- Conductor of an induction motor's rotor: the stator's field drives currents round it, and these make the torque. Two poles, 0.87 N m, up to 24,000 rpm.
- It fills a laminated steel core 105 mm long and 31.4 mm across. Sixteen round passages of 3.7 mm lie on a 27 mm circle and twist by 20 degrees over the length. The bars must be joined at both ends.
- Distances from here on count outward from the core's end faces.
- Shaft: 21.5 mm across at the front as far as 12 mm, then widening to 30 mm at 18 mm. It is thinner at the rear.
- Stationary end turns of 34.4 mm inside diameter surround both ends from 2 mm outward.
- The nearest housing face is at 21 mm in front and 24 mm behind.
- Once on its shaft, the rotor must be balanced in two planes, one at each end.
- Make 3,000 a year.

Sixteen twisted bars cannot be pushed in and joined cheaply, so bars and end rings are die-cast through the core in one shot. The listed A380 stands in for the true grade, 99.7% rotor aluminium, which conducts more than twice as well and is light on a fast rotor.

With sixteen bars and two poles, a ring carries 1 / (2 sin 11.25°) = 2.6 times the current of a bar. A bar has 10.8 mm², so the ring wants 28 mm². Its first 8 mm of length give about 33 mm².

Each ring is 12 mm long. The outer 4 mm are spare metal, to be drilled for balance without cutting into the section that the current needs.

At the core the rings reach from 22 to 31 mm. That covers the bars, which lie between 23.3 and 30.7 mm, and clears the shaft by 0.25 mm and the end turns by 1.7 mm. The outside has 1.5 degrees of draft. The bore has 3, because the metal shrinks onto the die there.

CAD program (build123d, mm):

```python
"""Rotor cage. Bars and end rings, die-cast through the core in one shot."""

from math import radians, tan
from build123d import *

STACK = 105
SLOTS = 18
BARS, BAR_D, BAR_R, SKEW = 16, 3.7, 13.5, 360 / SLOTS  # skewed by one stator slot
END_RING_D, END_RING_BORE, END_RING_L, END_RING_DRAFT = 31, 22, 8, 1.5
BALANCE_L = 4  # stock on each end ring, drilled to balance the rotor on its shaft


def cone(d, length, angle):
    """The diameter that a cone of d has grown to after length."""
    return d + 2 * length * tan(radians(angle))


def half_section(outside, inside):
    Polygon(*[(d / 2, z) for d, z in outside + inside[::-1]], align=None)


CAGE_END = END_RING_L + BALANCE_L
END_RING = ([(cone(END_RING_D, -CAGE_END, END_RING_DRAFT), CAGE_END), (END_RING_D, 0)],
            [(cone(END_RING_BORE, CAGE_END, 2 * END_RING_DRAFT), CAGE_END), (END_RING_BORE, 0)])


def make_ring(faces):
    with BuildPart() as ring:
        with BuildSketch(Plane.XZ):
            half_section(*faces)
        revolve(axis=Axis.Z)
    return ring.part


def rotor_bar():
    with BuildSketch() as section:
        with Locations((BAR_R, 0)):
            Circle(BAR_D / 2)
    return Solid.extrude_linear_with_rotation(section.face(), (0, 0, 0), (0, 0, STACK), SKEW)


def end_rings():
    with BuildPart() as rings:
        with Locations(Pos(0, 0, STACK), Rot(180, 0, 0)):
            add(make_ring(END_RING))
    return rings.part


bar = rotor_bar()
with BuildPart() as cage:
    add(end_rings())
    with PolarLocations(0, BARS):
        add(bar)

result = cage.part
```
